- Rear wall of the lower half of a welded box column, 400 x 300 outside, with a guide rail, 40 x 28, on each side for a boom carriage.
- Datum: lower end and centre line of the wall; x across, h upwards.
- Side walls, 10 thick, stand in front of it with their outer faces at x = ±200. The seams must not stand proud of those faces by much.
- A foot plate closes the lower end. The next wall plate butts on at h = 2,800; the side walls have their joints at 2,950.
- A control cabinet, under 50 kg, hangs on four M8 at x = ±130, h = 912 and 1,556. A cable cleat needs two M5 at x = -128 and -52, h = 2,084.
- Gussets at x = ±170 up to h = 215, and a switch pad between them, are welded on.
- The column carries 18 kN m sideways and may tilt by 2 mrad at most, 5 m up.
- 60 a year.

As one wall of a closed box, this plate is sized for stiffness; the stress is low. With 10 mm walls and its rails the column has I = 3.9e8 mm⁴, and 18 kN m tilts it by 1.1 mrad at 5 m. S235 is enough, as a stronger steel would be no stiffer.

Ten millimetres also gives the M8 and M5 screws full threads in the wall itself. The cabinet and the cable cleat need no nuts inside the column, which would be out of reach once the box is shut.

The plate is 390 wide, 10 less than the column. That leaves a 5 mm step along each edge, where the corner weld lies without standing out past the side wall.

It is laser-cut flat to 2,800 mm, with the six holes then drilled and tapped. Its end joint lies 150 mm from those of the side walls, so the butt seams don't meet at the corners. The finished box is stress-relieved.

The part in OpenSCAD (millimetres):

```openscad
// Lower column back.

$fn = 96;

BEAM_H = 160;
DECK_T = 8;
SEAT_T = 25;
BUSH_PROUD = 2;
RING_H = 80;
RING_PILOT = 3;
TABLE_T = 25;
DECK_Z = BEAM_H + DECK_T;
SEAT_Z = DECK_Z + BUSH_PROUD;
SEAT_TOP = SEAT_Z + SEAT_T;
RING_Z = SEAT_TOP - RING_PILOT;
TABLE_Z = RING_Z + RING_H - RING_PILOT;
FOOT_Z = TABLE_Z + TABLE_T;
FOOT_T = 22;
COLUMN_W = 400;
COLUMN_L = 5600;
COLUMN_WALL = 10;
FACE_L = COLUMN_L / 2;
CORNER_SEAM = 5;  // the back leaves a rebate for its welds
COLUMN_Z = FOOT_Z + FOOT_T;
SIDE_X = COLUMN_W / 2;
CORNERS = [for (j = [1, -1], i = [-1, 1]) [i, j]];
CABINET_Z = 1550;
PANEL_BOLTS = [for (c = CORNERS) [c[0] * 130, c[1] * 322]];
CLEAT_X = -90;
CLEAT_Z = [2400, 3400, 4450, 5500];
CLEAT_PITCH = 76;
CLEAT_SCREWS = [for (z = CLEAT_Z, s = [-1, 1]) [CLEAT_X + s * CLEAT_PITCH / 2, z]];

module holes(d, points) {
    for (p = points)
        translate(p) circle(d = d);
}

module field(x0, x1, y0, y1) {
    translate([min(x0, x1), min(y0, y1)])
        square([abs(x1 - x0), abs(y1 - y0)]);
}

// Those of the points (across, height) that fall on a wall plate, which lies with its length along x.
function on_wall(points, bottom, length) =
    [for (p = points) if (0 < p[1] - bottom && p[1] - bottom < length) [p[1] - bottom, p[0]]];

bottom = COLUMN_Z;

linear_extrude(COLUMN_WALL)
    difference() {
        field(0, FACE_L, CORNER_SEAM - SIDE_X, SIDE_X - CORNER_SEAM);
        holes(5, on_wall(CLEAT_SCREWS, bottom, FACE_L));
        holes(8, [for (b = PANEL_BOLTS) [CABINET_Z + b[1] - bottom, b[0]]]);
    }
```
